This is the left end panel of a laptop cabinet. It holds up half the worktop's 227 kg and carries the exhaust fan. Measure from the middle of its lower edge, x towards the storage side; the case is 749 high, and 578 wide before edge trims.

Meeting its inner face, each reaching 8 past it:
- floor, 18 thick, flush with the lower edge, full width
- partition, 18 thick, centred on x = -128, from 10 above the lower edge to the top
- shelf, 18 thick, from x = -127 to 242, underside at 371; the 3 thick trim on its front edge stops at the inner face

Two top rails arrive on 8 mm dowels that enter 12, at height 740, x = ±210, ±242, ±274.

The fan is 120 square and 25 thick, with a 115 opening and M4 bolts on a 105 square, centred at (70, 638). Laptops stand beside it, so keep it out of their bay as far as you can. Its lead clip takes a 4.8 mm screw at (-85, 585). Dry indoor use; 300 a year.

All the joints are on the inner face, so I take 18 mm oak-faced plywood and rout that face in one set-up. Every housing is 8 mm deep, which leaves 10 mm of panel.

The lower rebate rests on the floor over 8 x 560 mm, as the partition's housing cuts 18 mm out of its length. Half of 227 kg is 1113 N, or 0.25 MPa, so the glue need not carry the worktop's weight.

The partition and shelf housings are 18.2 mm wide, to leave room for glue. The shelf's housing stops at x = 245, 44 mm short of the panel's edge, so it doesn't show from the front. Its 3 mm corner radii lie beyond the shelf's square corner.

The fan sits in a 121 mm square recess, also 8 mm deep. Its frame then stands 17 mm into the bay instead of 25. A 115 mm hole passes the air, and four 4.5 mm holes take the bolts. Dowel holes are 13 mm deep, 1 mm more than the dowels need, and leave 5 mm outside.

CAD program (CadQuery, mm):

```python
"""Fan end."""

import cadquery as cq

TOP_T = 32
HEIGHT = 914
CASE_W = 584
BASE_Z = 133
PLY = 18
BAND = 3
GLUE_GAP = 0.2
HOUSING, HOUSING_W = 8, PLY + GLUE_GAP  # glued housings and rebates
CASE_H = HEIGHT - TOP_T - BASE_Z
PANEL_W = CASE_W - 2 * BAND
RAIL_W = 100
RAIL_Y = (CASE_W - RAIL_W) / 2
DOWEL_D = 8
DOWEL_IN_END = 12
DOWEL_YS = (-32, 0, 32)
END_DOWEL_DEPTH = DOWEL_IN_END + 1
END_DOWELS = [(side * RAIL_Y + y, CASE_H - PLY / 2) for side in (-1, 1) for y in DOWEL_YS]
PILOT = {3: 2, 3.5: 2.5, 4: 2.8, 4.8: 3.4}  # by screw size
CLEARANCE = {3: 3.4, 3.5: 4, 4: 4.5, 4.8: 5.5, 8: 9}
PILOT_DEPTH = 15
WALL_Y = -137
SHELF_Z, SHELF_W = 504, 369
SHELF_Y = WALL_Y + PLY - HOUSING + SHELF_W / 2
FAN_Y, FAN_Z = 70, 771
FAN = 120
FAN_PITCH = 105
FAN_HOLE = 115
FAN_SEAT = (FAN + 1, FAN + 1, 6.5)  # recess in the end's inner face
FAN_BOLTS = [(a * FAN_PITCH / 2, b * FAN_PITCH / 2) for a in (-1, 1) for b in (-1, 1)]
LEAD_Y = -85
LEAD_Z = 730
P_CLIP_SCREW = 12

INNER_FACE = cq.Workplane("XY", origin=(0, 0, PLY))


def recess(centre, width, height, radius=0):
    """Block to cut from the inner face, its corners rounded if a radius is given."""
    block = cq.Workplane("XY", origin=(*centre, PLY - HOUSING)).box(
        width, height, HOUSING, centered=(True, True, False)
    )
    return block.edges("|Z").fillet(radius) if radius else block


def end_housings(hand):
    """Centre and size of the floor's rebate, the partition's housing and the shelf's stopped one."""
    return [((0, PLY / 2), (PANEL_W, PLY)),
            ((hand * (WALL_Y + PLY / 2), CASE_H / 2), (HOUSING_W, CASE_H)),
            ((hand * SHELF_Y, SHELF_Z + PLY / 2 - BASE_Z), (SHELF_W + 2 * BAND, HOUSING_W, BAND))]


def end_panel(hand):
    """Inner face up; hand is 1 for the left end and -1 for the right."""
    end = cq.Workplane("XY").box(PANEL_W, CASE_H, PLY, centered=(True, False, False))
    for centre, size in end_housings(hand):
        end = end.cut(recess(centre, *size))
    return (
        end.copyWorkplane(INNER_FACE)
        .pushPoints(END_DOWELS)
        .hole(DOWEL_D, END_DOWEL_DEPTH)
    )


fan_at = (FAN_Y, FAN_Z - BASE_Z)

result = (
    end_panel(1)
    .cut(recess(fan_at, *FAN_SEAT))
    .copyWorkplane(INNER_FACE)
    .pushPoints([fan_at])
    .hole(FAN_HOLE)
    .copyWorkplane(INNER_FACE)
    .pushPoints([(fan_at[0] + x, fan_at[1] + y) for x, y in FAN_BOLTS])
    .hole(CLEARANCE[4])
    .copyWorkplane(INNER_FACE)
    .pushPoints([(LEAD_Y, LEAD_Z - P_CLIP_SCREW - BASE_Z)])
    .hole(PILOT[4.8], PILOT_DEPTH)
)
```
